- This is the outer head of a small walking robot. It must read as a helmeted character from across a classroom.
- Datum: neck axis, in the head's underside; x left, y back, z up, in mm.
- A base plate 1.2 thick closes it from below, flush at z 0. The plate has a radius of 24.2 about y −1, is 43.2 wide in front and ends at y −20.8. Two 2 × 8 tapping screws come up through it at x ±20, y −1.
- The neck servo stands inside: x ±6.1, y −10.7 to 21.5, up to z 28.2. Its lead loops forward to y −12.
- Two eye rings, 15.6 across and 6 long, face forward at x ±12.8, z 11.7, and stand about 1 proud.
- Nothing may rise above z 80.
- It bears only its own weight, but sits on top of a robot that balances on one foot.
- Yearly need: 50.

Weight this high up costs balance, so the helmet is a hollow PLA shell with 1.2 mm walls at the roof and behind the eyes. It prints upright, and the inner supports come out through the open underside.

To read from a distance it needs a strong outline more than detail. A twenty-sided shell carries a rounded forehead with sharp brows, a 10 mm wide crest that tops out at 50.8 mm, and domed ears 62.8 mm apart over their tips. The crest and ears are hollow too.

The eyes need depth, so the face is a flat block in front of the shell. Its pockets are 16 mm across, 0.2 mm a side for glue, and 4.8 mm deep, which leaves each ring 1.2 mm proud. A 5 mm hole behind each ring opens into the dark inside. Two bosses, 10 mm high with 1.6 mm pilot holes, take the screws from the base.

The model, in CadQuery:

```python
"""Helmet."""

import cadquery as cq

FIT, GAP, LEAD_IN = 0.2, 0.4, 0.5  # a side in a pocket; between links that turn; chamfer at a mouth
PILOT_D = 1.6
SKIN = 1.2  # walls that carry little
BOSS_R = 3
HELMET_Y, HELMET_FACETS = -1, 20
HELMET_R, HELMET_ROWS = 26.4, [(0, 1), (20, 1), (28, 0.98), (34, 0.94), (42, 0.82)]  # height, share of the radius
ROOF_Y, ROOF_TOP, ROOF_R, TEMPLE_Y = 5, 40, 150, -21  # the faceted shell has a low roof that falls forward, and ends inside the forehead
FACE_Y, FACE_WIDE, FACE_HIGH = -27, 46, 23.5
DOME_Y, DOME_Z, DOME_R, DOME_FRONT, DOME_BACK = -16.5, 15.9, 27, 15.6, 34  # the forehead: its centre, its radius, and how far it reaches ahead and behind
BROW_ARC, BROW_FLATS = [(0, -28.7), (5.1, -27), (10.2, -23.7)], [(15.8, -23.2), (19, -20.7), (21.5, -16.8), (23.6, -10.5)]
BROW_EDGE, SKULL_Y, SKULL_R = [(0, 22), (10.2, 28), (18.5, FACE_HIGH)], 16.5, 40  # their lower edge, and the skull that shows under it
CREST_WIDE, CREST_EDGE, CREST_WINDOW, CREST_WINDOW_Y = 10, 0.8, 5.2, -18.8
CREST_LINE = [(-25.5, 36.5), (-22.4, 40.8), (-20.3, 45), (-16, 48.4), (-3, 50.8), (11, 48.5), (22, 39.5), (28.4, 26.5), (29.7, 14), (27.2, 0)]
EAR_Y, EAR_Z, EAR_DISC_D, EAR_DISC_X, EAR_DISC_EDGE, EAR_D, EAR_X = -5, 13.3, 23, 25.8, 0.6, 17, 31.4
EAR_R = ((EAR_D / 2) ** 2 + (EAR_X - EAR_DISC_X) ** 2) / (2 * (EAR_X - EAR_DISC_X))  # of its domed end
EYE_X = 12.8
EYE_Z = 11.7
EYE_D = 15.6
EYE_SUNK = 4.8
PUPIL_D = 4.2
HELMET_WALL, ROOM_R, ROOM_BROW_R, ROOM_SIDE_Y, CREST_ROOM_Y = SKIN, 24.4, 23, -14, -17
ROOM_FRONT, ROOM_SIDE = FACE_Y + EYE_SUNK + HELMET_WALL, [(24.3, 20), (24.3, 27.8), (23.3, 33.7), (21.1, 39.2)]
HEAD_PLATE = SKIN
HEAD_SCREW_X = 20
HEAD_BOSS = 10
AFT = (0, 1, 0)


def block(xs, ys, zs):
    """A box between two values on each axis."""
    size = [abs(b - a) for a, b in (xs, ys, zs)]
    return cq.Workplane().box(*size, centered=False).translate((min(xs), min(ys), min(zs)))


def behind(y):
    """All the space behind y."""
    far = 2 * ROOF_TOP
    return block((-far, far), (y, far), (-far, far))


def rod(d, z0, z1, x=0, y=0):
    return cq.Workplane(origin=(x, y, z0)).circle(d / 2).extrude(z1 - z0)


def funnel(d, mouth):
    """The lead-in at the mouth of a hole that runs aft."""
    return cq.Workplane(obj=cq.Solid.makeCone(d / 2 + LEAD_IN, d / 2, LEAD_IN, cq.Vector(*mouth), cq.Vector(*AFT)))


def forehead(wall=0.0):
    """An egg that lies along y, blunt end forward."""
    r = DOME_R - wall
    return (
        cq.Workplane("YZ")
        .moveTo(DOME_Y - DOME_FRONT + wall, DOME_Z)
        .ellipseArc(DOME_FRONT - wall, r, 180, 270)
        .ellipseArc(DOME_BACK - wall, r, 270, 360)
        .close()
        .revolve(360, (0, DOME_Z), (1, DOME_Z))
    )


def roof(wall=0.0):
    return (
        cq.Workplane()
        .sphere(ROOF_R - wall)
        .rotate((0, 0, 0), (0, 1, 0), 90)
        .translate((0, ROOF_Y, ROOF_TOP - ROOF_R))
    )


def make_helmet():
    gables = (  # under the brows, over the eyes
        cq.Workplane("XZ")
        .polyline([(0, EYE_Z), (BROW_EDGE[-1][0], EYE_Z), *BROW_EDGE[::-1]])
        .mirrorY()
        .extrude(DOME_FRONT - DOME_Y)
        .cut(rod(2 * SKULL_R, 0, ROOF_TOP, 0, SKULL_Y))
    )
    brows = (
        cq.Workplane("XY", origin=(0, 0, BROW_EDGE[0][1] - LEAD_IN))
        .moveTo(*BROW_ARC[0])
        .threePointArc(BROW_ARC[1], BROW_ARC[2])
        .polyline([*BROW_FLATS, (BROW_FLATS[0][0], ROOF_Y), (0, ROOF_Y)], includeCurrent=True)
        .mirrorY()
        .extrude(DOME_R)
        .intersect(forehead())
    )
    # The window in its nose is open below, where the forehead runs into it
    crest = (
        crest_outline()
        .extrude(CREST_WIDE)
        .translate((-CREST_WIDE / 2, 0, 0))
        .edges("%BSPLINE")
        .fillet(CREST_EDGE)
        .cut(block((-CREST_WINDOW / 2, CREST_WINDOW / 2), (FACE_Y, CREST_WINDOW_Y), (0, 2 * ROOF_TOP)))
    )
    ear_discs = (  # their front halves stand out of the shell
        cq.Workplane("YZ", origin=(-EAR_DISC_X, EAR_Y, EAR_Z))
        .circle(EAR_DISC_D / 2)
        .extrude(2 * EAR_DISC_X)
        .edges("%CIRCLE")
        .chamfer(EAR_DISC_EDGE)
        .cut(behind(HELMET_Y))
    )

    rows = [
        cq.Workplane(origin=(0, HELMET_Y, z)).polygon(HELMET_FACETS, 2 * share * HELMET_R).val()
        for z, share in HELMET_ROWS
    ]
    helmet = (
        cq.Workplane(obj=cq.Solid.makeLoft(rows, True))
        .intersect(roof())
        .intersect(behind(TEMPLE_Y))
        .union(brows)
        .cut(gables)
        .union(block((-FACE_WIDE / 2, FACE_WIDE / 2), (FACE_Y, 0), (0, FACE_HIGH)))
        .union(crest)
        .union(ear_discs)
    )
    for side in (1, -1):
        ear = (
            cq.Workplane(cq.Plane((0, EAR_Y, EAR_Z), (side, 0, 0), (0, 0, 1)))
            .moveTo(0, 0)
            .lineTo(0, EAR_D / 2)
            .lineTo(EAR_DISC_X, EAR_D / 2)
            .radiusArc((EAR_X, 0), EAR_R)
            .close()
            .revolve(360, (0, 0), (1, 0))
        )
        helmet = helmet.union(ear)
    helmet = (
        helmet.cut(helmet_room())
        .copyWorkplane(cq.Workplane("XZ", origin=(0, FACE_Y, EYE_Z)))
        .pushPoints([(EYE_X, 0), (-EYE_X, 0)])
        .cboreHole(PUPIL_D + 2 * GAP, EYE_D + 2 * FIT, EYE_SUNK, EYE_SUNK + 2 * HELMET_WALL)
    )
    for side in (1, -1):
        helmet = helmet.cut(funnel(EYE_D + 2 * FIT, (side * EYE_X, FACE_Y, EYE_Z)))
        helmet = helmet.cut(rod(PILOT_D, HEAD_PLATE, HEAD_PLATE + HEAD_BOSS, side * HEAD_SCREW_X, HELMET_Y))
    return helmet


def crest_outline():
    return (
        cq.Workplane("YZ")
        .spline(CREST_LINE)
        .lineTo(0, 0)
        .lineTo(0, CREST_LINE[0][1] - 2)
        .close()
    )


def helmet_room():
    """The helmet's inside, with two bosses for the base's screws."""
    behind_brows = rod(
        2 * ROOM_BROW_R, FACE_HIGH - 2 * HELMET_WALL, DOME_Z + DOME_R, 0, HELMET_Y
    ).intersect(forehead(HELMET_WALL))

    # The helmet's opening, which the head's base closes
    opening_x, opening_top = FACE_WIDE / 2 - HELMET_WALL, FACE_HIGH - HELMET_WALL
    opening = (
        rod(2 * ROOM_R, 0, opening_top, 0, HELMET_Y)
        .intersect(behind(ROOM_FRONT))
        .union(block((-opening_x, opening_x), (ROOM_FRONT, HELMET_Y), (0, opening_top)))
    )

    crest_room_wide = CREST_WIDE - 2 * HELMET_WALL
    crest_room = (
        crest_outline()
        .offset2D(-HELMET_WALL, "intersection")
        .extrude(crest_room_wide)
        .translate((-crest_room_wide / 2, 0, 0))
        .intersect(
            block(
                (-CREST_WIDE, CREST_WIDE),
                (CREST_ROOM_Y, CREST_ROOM_Y + 3 * ROOM_R),
                (HEAD_BOSS, HEAD_BOSS + 3 * ROOM_R),
            )
        )
    )

    room = (
        cq.Workplane("XZ", origin=(0, HELMET_Y, 0))
        .polyline([(0, ROOM_SIDE[0][1]), *ROOM_SIDE, (0, ROOM_SIDE[-1][1])])
        .close()
        .revolve(360, (0, 0), (0, 1))
        .intersect(roof(HELMET_WALL))
        .intersect(behind(ROOM_SIDE_Y))
        .union(behind_brows)
        .intersect(behind(ROOM_FRONT))
        .union(opening)
        .union(crest_room)
    )
    for side in (1, -1):
        ear_room = (
            cq.Workplane()
            .sphere(EAR_R - HELMET_WALL - FIT)
            .rotate((0, 0, 0), (0, 1, 0), 90)
            .translate((side * (EAR_X - EAR_R), EAR_Y, EAR_Z))
        )
        room = room.union(ear_room)

    bosses = (
        cq.Workplane("XY", origin=(0, 0, HEAD_PLATE))
        .pushPoints([(side * (HEAD_SCREW_X + BOSS_R), HELMET_Y) for side in (1, -1)])
        .slot2D(4 * BOSS_R, 2 * BOSS_R)
        .extrude(HEAD_BOSS)
    )
    return room.cut(bosses)


result = make_helmet()
```
